A transformer's output terminal offers two connections at once, a screw clamp and a push-on blade, and this piece joins both to the winding lead. Datum is the screw's axis where its tip stands on the piece.

- **Clamp:** M3 screw from above; a cage 4 mm wide inside lifts a 4 mm² wire from below. The wire stops about 4 mm behind the axis.
- **Lead:** upright bare copper, 2.12 mm, 1.5 mm in front and soldered 16 mm below.
- **Blade:** 6.3 x 0.8 (IEC 61210), upright, edge to the front, centred 11.5 mm behind and 0.4 mm to the right, tip 6 mm up.
- **Housing:** loaded from below. A slot, 5.4 mm wide, lies 2.8 to 5.8 mm down and 4 to 5 mm behind. The blade passes a 7.4 x 1 mm slot in a floor at the same depth. Below, 6.4 mm of width is free. Above the floor stands a shaft for the receptacle, 5.6 mm wide and 10.2 mm from front to rear at its foot, centred 11.5 mm straight behind the axis.

A receptacle pushes and pulls with 80 N. Current is 9.1 A. 20,000 a year.

Joints between clamp, blade and lead would add resistance, so everything is one stamped and bent strip of tinned brass C260, 0.8 mm thick like the blade.

The tongue under the screw is 3.8 mm wide, or 3 mm², for 3 A/mm². Two pressed ridges grip the wire. The leg behind it stops the wire and ends in a fork that holds the lead for soldering.

The leg sits 1 mm to the left. That leaves room for an arm, 4 mm high, to fold off its right edge and run back below the floor. From there a stem rises, steps sideways at 60° and becomes the blade.

Pushing on a receptacle would drive the blade down. So its shoulders are staked out to 10 mm over the floor once it is in place: 80 N on 2.1 mm² is 38 MPa on the plastic. Against pulling, a ledge under the floor takes the load: 80 N on 1.04 mm² is 77 MPa. As the ledge lies in front of the blade, the pull also tips the bar and presses harder still on the ledge's rear edge. The leg's shoulders then move away from the top of their slot and don't help; the ends of the blade's slot and the leg's barbs, which also keep the bar from dropping out, resist the tipping. This is the weak spot: staked samples must hold a pull of 80 N before bar and housing are released.

The model, in CadQuery:

```python
"""Output bar. Once it is in the housing, the blade's shoulders are staked down over the shaft's floor, to take the push of a receptacle."""

from math import radians, tan
import cadquery as cq

BLADE_W, BLADE_L, BLADE_TIP, BEVEL, DETENT, DETENT_AT = 6.3, 8, 0.9, 10, 1.65, 4.5
STRIP_T, STRIP_R = 0.8, 0.8
PITCH = 7.5
WIRE = 2.12
CAGE_L = 5.4
BAR_W, LEG_Y, RIDGE_L, RIDGE_W, RIDGE_H, RIDGE_Y = 3.8, 4.2, 2.2, 1, 0.2, 1.4
FORK_W, FORK_Y, FORK_Z, PRONG_L = 5, -1.5, -16, 2.8
GRIP_W = 5.8
GRIP_Z = -2.8
GRIP_H = 3
BARB = 0.3
TEETH = 3
ARM_X, ARM_Z, ARM_H, JOGGLE, JOGGLE_Z, STEM_W, STOP_Y = 2.5, -9.4, 4, 60, -7, 7.3, 6.5
STAKE_W, STAKE_H, BLADE_X = 10, 0.8, 0.4  # a receptacle's rolled side takes the wider gap
GRIP_END, BLADE_Z, LEG_X = GRIP_Z - GRIP_H, GRIP_Z + STAKE_H + BLADE_L, (BAR_W - GRIP_W) / 2
OUT_BACK = 17
SHAFT_Y = 11.5

half_t, outer_r = STRIP_T / 2, STRIP_R + STRIP_T


def both_sides(half):
    """A symmetric outline from its right half."""
    return half + [(-u, *rest) for u, *rest in reversed(half) if u]


def outline(corners):
    """A sketch through corners (u, v) or (u, v, radius)."""
    sketch = cq.Sketch().polygon([c[:2] for c in corners + corners[:1]])
    for u, v, radius in (c for c in corners if len(c) == 3):
        sketch = sketch.reset().vertices(cq.selectors.NearestToPointSelector((u, v, 0))).fillet(radius)
    return sketch.reset()


def bevels(u, tip):
    """What is coined off both faces of a blade's tip, seen from its edge."""
    depth = BLADE_TIP * tan(radians(BEVEL))
    corners = both_sides([(half_t - depth, tip), (half_t, tip - BLADE_TIP), (half_t, tip + 1)])
    return outline([(u + du, v) for du, v in corners])


def teeth(width):
    """Corners of the barbs that bite into the housing, up the right edge of a strip."""
    x, step = width / 2, GRIP_H / TEETH
    levels = [GRIP_END + i * step for i in range(TEETH)]
    return [corner for z in levels for corner in ((x, z), (x, z + step / 2), (x - BARB, z + step))]


def shoulders(tip):
    """Corners of a bar from its right shoulder over the tongue to its left one."""
    return both_sides(teeth(GRIP_W) + [(BAR_W / 2, GRIP_Z), (BAR_W / 2, tip)])


def fork(u):
    """Corners of the solder fork from above, from the left edge of a leg at u to its right one; the wire clicks in between the prongs."""
    end, seat, root = FORK_Y - PRONG_L, WIRE / 2 + 0.05, LEG_Y - 2 * STRIP_R
    prong = [(FORK_W / 2, root - 1.6), (FORK_W / 2, end, 0.4), (seat + 0.2, end), (seat - 0.1, end + 0.8), (seat, FORK_Y - 0.5),
             (seat, FORK_Y + seat, 1)]
    return [(u - BAR_W / 2, root), *both_sides(prong)[::-1], (u + BAR_W / 2, root)]


def bar(u):
    """A current bar: a ridged tongue through the cage, a leg at u that stops the wire, and a solder fork below the housing."""
    left, right, root = u - BAR_W / 2, u + BAR_W / 2, LEG_Y - 2 * STRIP_R
    section = [
        (-CAGE_L / 2, -STRIP_T), (LEG_Y, -STRIP_T, STRIP_R), (LEG_Y, FORK_Z + STRIP_T, STRIP_R), (root, FORK_Z + STRIP_T),
        (root, FORK_Z), (LEG_Y + STRIP_T, FORK_Z, outer_r), (LEG_Y + STRIP_T, 0, outer_r), (-CAGE_L / 2, 0),
    ]
    leg = [(left, GRIP_END - 0.5), (left, FORK_Z), (right, FORK_Z), (right, GRIP_END - 0.5)]
    front = cq.Workplane("XZ").placeSketch(outline(shoulders(0) + leg)).extrude(PITCH, both=True)
    prongs = cq.Workplane("XY", origin=(0, 0, FORK_Z)).placeSketch(outline(fork(u))).extrude(STRIP_T)
    strip = (
        cq.Workplane("YZ").placeSketch(outline(section)).extrude(PITCH, both=True)
        .intersect(front)
        .union(prongs)
    )
    for at in (-RIDGE_Y, RIDGE_Y):
        ridge = (
            cq.Workplane("XY", origin=(0, at, -STRIP_T - RIDGE_H))
            .rect(RIDGE_L, RIDGE_W)
            .workplane(offset=RIDGE_H)
            .rect(RIDGE_L + 2 * RIDGE_H, RIDGE_W + 2 * RIDGE_H)
            .loft(ruled=True)
        )
        strip = strip.union(ridge).cut(ridge.translate((0, 0, STRIP_T)))
    return strip


def stem_section():
    """The section of the output bar's stem, which steps over from the arm to the blade."""
    rise = (ARM_X - BLADE_X) / tan(radians(JOGGLE))
    shift = half_t * tan(radians(JOGGLE / 2))
    return [
        (ARM_X + half_t, ARM_Z), (ARM_X + half_t, JOGGLE_Z - rise + shift, outer_r),
        (BLADE_X + half_t, JOGGLE_Z + shift, STRIP_R), (BLADE_X + half_t, BLADE_Z),
        (BLADE_X - half_t, BLADE_Z), (BLADE_X - half_t, JOGGLE_Z - shift, outer_r),
        (ARM_X - half_t, JOGGLE_Z - rise - shift, STRIP_R), (ARM_X - half_t, ARM_Z),
    ]


def stem(staked):
    """Corners of the stem and its blade, from the rear over the tip to the stop under the shaft's floor."""
    height = STAKE_H * (STAKE_W - BLADE_W) / (STEM_W - BLADE_W)
    lug = [(STEM_W / 2, GRIP_Z), (STAKE_W / 2, GRIP_Z), (STAKE_W / 2, GRIP_Z + STAKE_H)]
    shoulder = lug if staked else [(STEM_W / 2, GRIP_Z + height)]
    tip = [(BLADE_W / 2, BLADE_Z - BLADE_TIP), (BLADE_W / 2 - BLADE_TIP, BLADE_Z)]
    half = [(STEM_W / 2, GRIP_END), *shoulder, (BLADE_W / 2, shoulder[-1][1]), *tip]
    return [(SHAFT_Y + y, z) for y, z in both_sides(half)] + [(STOP_Y, GRIP_END)]


staked = True

rear = SHAFT_Y + STEM_W / 2
side = (
    cq.Workplane("YZ")
    .placeSketch(outline([(STOP_Y, ARM_Z), (rear, ARM_Z)] + stem(staked)))
    .extrude(PITCH, both=True)
)
coined = cq.Workplane("XZ").placeSketch(bevels(BLADE_X, BLADE_Z)).extrude(OUT_BACK, both=True)
detent = cq.Workplane("YZ").center(SHAFT_Y, BLADE_Z - DETENT_AT).circle(DETENT / 2).extrude(PITCH, both=True)
arm = (
    cq.Workplane("XY", origin=(0, 0, ARM_Z - ARM_H))
    .placeSketch(outline([
        (0, LEG_Y), (ARM_X + half_t, LEG_Y, outer_r), (ARM_X + half_t, rear),
        (ARM_X - half_t, rear), (ARM_X - half_t, LEG_Y + STRIP_T, STRIP_R), (0, LEG_Y + STRIP_T),
    ]))
    .extrude(ARM_H)
)

result = (
    cq.Workplane("XZ").placeSketch(outline(stem_section())).extrude(OUT_BACK, both=True)
    .intersect(side)
    .cut(coined)
    .cut(detent)
    .union(arm)
    .union(bar(LEG_X))
)
```
